One bracket per robot, 20,000 a year, carries the pivot on which a light forearm tilts, its gearmotor and its angle sensor. From the pivot, the arm's cast nose is 16 mm wide with its top 25 mm up and M3 threads 27 and 40 mm behind; the forearm's cheeks run outside, 24 mm apart, on 6 mm stubs in bushes of 7.5 mm outside diameter; the motor, 12 x 10 mm in section with M1.6 threads 9 mm apart, has its shaft 27.3 mm behind and 11 mm up; a sensor board needs two M2 standoffs in 3.6 mm holes, 9 mm behind and 4.4 up, and 4.1 behind and 9.2 down. A 3 mm pin, 5.9 mm behind and 12.7 up, holds a levelling rod and is also the forearm's end stop: a hand pushing 34 N at 110 mm puts about 270 N on it, just outside one side of the bracket.

Pivot, pin and motor must stay true to each other, so I put them all in one piece: a channel of 1.5 mm steel from a progressive die. Its web lies on the nose's top with two M3 screws, and two cheeks hang down on either side. They are 19 mm apart inside and 22 mm outside, which leaves 1 mm to each of the forearm's cheeks.

The stop pin goes through both cheeks. Its load acts outside one of them, which takes about 300 N: 300 / (3 x 1.5) = 67 MPa on the hole's wall, low for steel.

The motor screws to one cheek and passes through a 13.5 x 11.5 mm window in the other, so it can be slid in from the side. Two holes opposite the standoffs let a driver reach the sensor's screws.

Bending moves holes slightly, so the bush and pin holes are pierced small and reamed in line afterwards.

CAD program (build123d, mm):

```python
"""Lift bracket."""

import math
from build123d import *

M3_CLEAR = 3.4
SHEET = 1.5
TIGHT = 0.02
SENSOR_BOARD, SENSOR_CHIP, SENSOR_HOLES = (19, 14, 1.0), (0, 3), [(-7.2, 10), (7.2, 10)]
YOKE_TOP = 131
BRACKET_SCREWS = [(31, -48), (44, -48)]
PIVOT = (71, -48, 106)
ROD_PIVOT = (-5.9, 12.7)
CHEEK = 9.5
MODULE, LIFT_TEETH, MESH = 0.6, (18, 80), 158
LIFT_CENTRES = MODULE * sum(LIFT_TEETH) / 2
LIFT_MOTOR = (LIFT_CENTRES * math.cos(math.radians(MESH)), LIFT_CENTRES * math.sin(math.radians(MESH)))
LIFT_SHAFT = (6, 8.5)
LIFT_SENSOR_TURN, SENSOR_STANDOFF = 200, (3.6, 4)  # the chip lies on the pivot's axis, 2 mm from the magnet, in 62 mT
N20, N20_PCD = (12, 10, 24), 9  # 12 mm gearmotors


def level(z):
    return Plane.XY.offset(z)


def upright(y):
    """Sketched in x and z; heights count toward -y."""
    return Plane.XZ.offset(-y)


def polar(r, angle, at=(0, 0)):
    return at[0] + r * math.cos(math.radians(angle)), at[1] + r * math.sin(math.radians(angle))


def shifted(points, by):
    return [(x + by[0], y + by[1]) for x, y in points]


def rounded(w, h, r, at=(0, 0)):
    with BuildSketch() as sketch, Locations(at):
        RectangleRounded(w, h, r) if r else Rectangle(w, h)
    return sketch.sketch


def disc(d, at=(0, 0)):
    with BuildSketch() as sketch, Locations(at):
        Circle(d / 2)
    return sketch.sketch


def outline(*corners):
    """A polygon of (x, y) and (x, y, radius) corners; a radius shrinks to what its two sides allow."""
    points, runs = [Vector(*c[:2]) for c in corners], []
    for k, corner in enumerate(corners):
        here = points[k]
        a, b = points[k - 1] - here, points[(k + 1) % len(points)] - here
        if len(corner) == 2:
            runs.append([here])
            continue
        half = math.radians(a.get_angle(b)) / 2
        room = [side.length * (0.48 if len(other) == 3 else 0.96) for side, other in ((a, corners[k - 1]), (b, corners[(k + 1) % len(points)]))]
        reach = min(corner[2] / math.tan(half), *room)
        a, b = a.normalized(), b.normalized()
        runs.append([here + a * reach, here + (a + b).normalized() * (reach * (1 - math.sin(half)) / math.cos(half)), here + b * reach])
    edges = []
    for run, following in zip(runs, runs[1:] + runs[:1]):
        edges += [Edge.make_three_point_arc(*run)] if len(run) == 3 else []
        edges.append(Edge.make_line(run[-1], following[0]))
    face = Face(Wire(edges))
    return face if face.normal_at().Z > 0 else -face


def pad(sketch, plane, height, draft=0.0, edge=0):
    """The sketch extruded from the plane, either way; it narrows by the draft, and its far edge is rounded."""
    way, face = plane.z_dir * math.copysign(1, height), (plane * sketch).faces()[0]
    face = face if face.normal_at().dot(way) > 0 else -face
    solid = Solid.extrude_taper(face, face.normal_at() * abs(height), draft) if draft else Solid.extrude(face, way * abs(height))
    if edge:
        solid = solid.fillet(edge, max(solid.faces(), key=lambda f: f.center().dot(way)).edges())
    return solid


def sensor_plane(plane, distance, turn):
    """Where a sensor board lies, with its near edge this far from the plane's origin: its y points away from there."""
    away = plane.from_local_coords(polar(1, turn)) - plane.origin
    return Plane(plane.origin + away * distance, x_dir=away.cross(plane.z_dir), z_dir=plane.z_dir)


def elbow_bend(centre, axis, start, length, thickness=SHEET):
    """A quarter bend of sheet, inside radius one thickness; it starts in the direction start and turns right-handed about the axis."""
    plane = Plane(centre, x_dir=start, z_dir=axis)
    return Solid.make_cylinder(2 * thickness, length, plane, 90) - Solid.make_cylinder(thickness, length, plane)


LIFT_SENSOR = sensor_plane(Plane((0, SENSOR_STANDOFF[1] + SENSOR_BOARD[2] - CHEEK, 0), x_dir=(1, 0, 0), z_dir=(0, -1, 0)), -SENSOR_CHIP[1], LIFT_SENSOR_TURN)
LIFT_SENSOR_HOLES = [tuple(LIFT_SENSOR.from_local_coords(at))[::2] for at in SENSOR_HOLES]
LIFT_MOTOR_HOLES = shifted([(-N20_PCD / 2, 0), (N20_PCD / 2, 0)], LIFT_MOTOR)
BRACKET_WEB = YOKE_TOP - PIVOT[2]
BRACKET_SPAN = (-45, -21.5)
BRACKET_HOLES = [(x - PIVOT[0], 0) for x, _ in BRACKET_SCREWS]
LIFT_BUSH = (LIFT_SHAFT[0], 7.5, 3, 11)


def cheek_sketch(side):
    """A cheek of the lift bracket: the motor is screwed to the one, and passes through the other"""
    (x0, x1), top = BRACKET_SPAN, BRACKET_WEB - SHEET
    holes = [((0, 0), LIFT_BUSH[1]), (ROD_PIVOT, 3 - TIGHT)]
    holes += [(LIFT_MOTOR, 4.1)] + [(at, 1.8) for at in LIFT_MOTOR_HOLES] + [(at, SENSOR_STANDOFF[0]) for at in LIFT_SENSOR_HOLES] if side < 0 else []
    holes += [(at, 4.4) for at in LIFT_SENSOR_HOLES] if side > 0 else []  # for the driver
    with BuildSketch() as sketch:
        add(outline((x0, top), (x0, 6, 6), (-7, -15.5, 6), (8, -9.5, 6), (7.5, 5, 6), (-2, 20, 5), (x1, top - 2), (x1, top)))
        add([disc(d, at) for at, d in holes], mode=Mode.SUBTRACT)
        if side > 0:
            add(rounded(N20[0] + 1.5, N20[1] + 1.5, 1.5, LIFT_MOTOR), mode=Mode.SUBTRACT)
    return sketch.sketch


def web_sketch(span, inside, holes, d):
    with BuildSketch() as sketch:
        add(rounded(span[1] - span[0], 2 * (inside - SHEET), 0, (sum(span) / 2, 0)))
        add([disc(d, at) for at in holes], mode=Mode.SUBTRACT)
    return sketch.sketch


def channel(web, web_z, span, inside, cheeks):
    """A web with two cheeks bent down from it."""
    with BuildPart() as part:
        add(pad(web, level(web_z), SHEET))
        for side, cheek in zip((-1, 1), cheeks):
            add(elbow_bend((span[0], side * (inside - SHEET), web_z - SHEET), (1, 0, 0), (0, 1, 0) if side > 0 else (0, 0, 1), span[1] - span[0]))
            add(pad(cheek, upright(side * inside), -side * SHEET))
    return part.part


def bracket_sketches():
    return web_sketch(BRACKET_SPAN, CHEEK, BRACKET_HOLES, M3_CLEAR), BRACKET_WEB, BRACKET_SPAN, CHEEK, [cheek_sketch(-1), cheek_sketch(1)]


result = channel(*bracket_sketches())
```
